Job: close the filling opening of a chiller's liquid tank, keep dust out, and lift off with one gloved hand to fill or to look at the level.

The lid lies in a round recess in the top deck, 141.4 mm across and 2.5 deep. Inside that is the opening, 124 across at the deck and narrowing to 123.8 at its lower edge, 5.5 below the deck. All depths are from the deck's face. Two hoses nearby can be turned aside; then nothing stands above the lid for at least 100 mm.

The tank must breathe as the level changes, so the lid may not seal. It must not slide off when the machine is nudged. Liquid below is water with glycol, from -15 to 25 °C. We need 2,000 a year.

A loose lid that breathes needs no seal, latch or hinge: its own weight holds it down. It is one ABS moulding, a 140 mm disc 2.5 mm thick that lies flush with the deck.

A thin ring below drops into the opening and stops the lid sliding. It is 122.8 mm across and reaches 8 mm below the deck, past the opening's lower edge. At least 0.5 mm stays free all round, so the lid goes in without aiming.

For the gloved hand, an arched grip rises 15 mm. It is 108 mm long and 23 mm wide at its middle, where its sides lean in 4° from upright up to 12 mm above the deck. A fingertip 14 mm thick, resting on the deck, touches them 6.5 mm up and needs a friction of 0.07 to lift. A wet glove would slip off a lower grip with round sides: at a height of 7.7 mm they lean in 38° where the fingertip touches, and need 0.77. The grip is hollow from below with a 2.5 mm wall like the disc's, since a solid grip would sink as it cooled. Its leaning sides and the tapered ring leave the mould in a straight pull.

The part in CadQuery (millimetres):

```python
"""Lid."""

import cadquery as cq

LID_D = 140
LID_T = 2.5
FILL_D = 124
GRIP_L = 108
GRIP_W = 23
GRIP_H = 15
GRIP_LEAN = 0.07  # each side leans in so far per mm of height, which is 4 degrees
GRIP_EDGE = 3  # the rounding along the top starts so far below it


def grip(inset):
    """The lid's arched grip: the top of a wheel whose axis lies deep under the lid."""
    axis = GRIP_H / 2 - GRIP_L**2 / (8 * GRIP_H)
    half, top, edge = GRIP_W / 2 - inset, GRIP_H - inset, GRIP_EDGE - inset
    foot = half + 5 * GRIP_LEAN
    shoulder = half - (top - edge) * GRIP_LEAN
    crown = half - top * GRIP_LEAN - edge
    wheel = (
        cq.Workplane("XZ")
        .moveTo(foot, -5)
        .lineTo(shoulder, top - edge)
        .tangentArcPoint((crown, top), relative=False)
        .lineTo(-crown, top)
        .tangentArcPoint((-shoulder, top - edge), relative=False)
        .lineTo(-foot, -5)
        .close()
        .revolve(360, (0, axis), (1, axis))
    )
    above = cq.Workplane("XY", origin=(0, 0, -LID_T)).box(
        LID_D, LID_D, 2 * GRIP_H, centered=(True, True, False)
    )
    return wheel.intersect(above)


spigot = FILL_D / 2 - 0.6
lid = (
    cq.Workplane("XZ")
    .polyline([
        (0, 0), (0, -LID_T), (spigot - 1.7, -LID_T), (spigot - 1.5, -8), (spigot - 0.2, -8), (spigot, -LID_T),
        (LID_D / 2, -LID_T), (LID_D / 2, 0),
    ])
    .close()
    .revolve(360, (0, 0), (0, 1))
    .union(grip(0))
    .cut(grip(LID_T))
)

result = lid
```
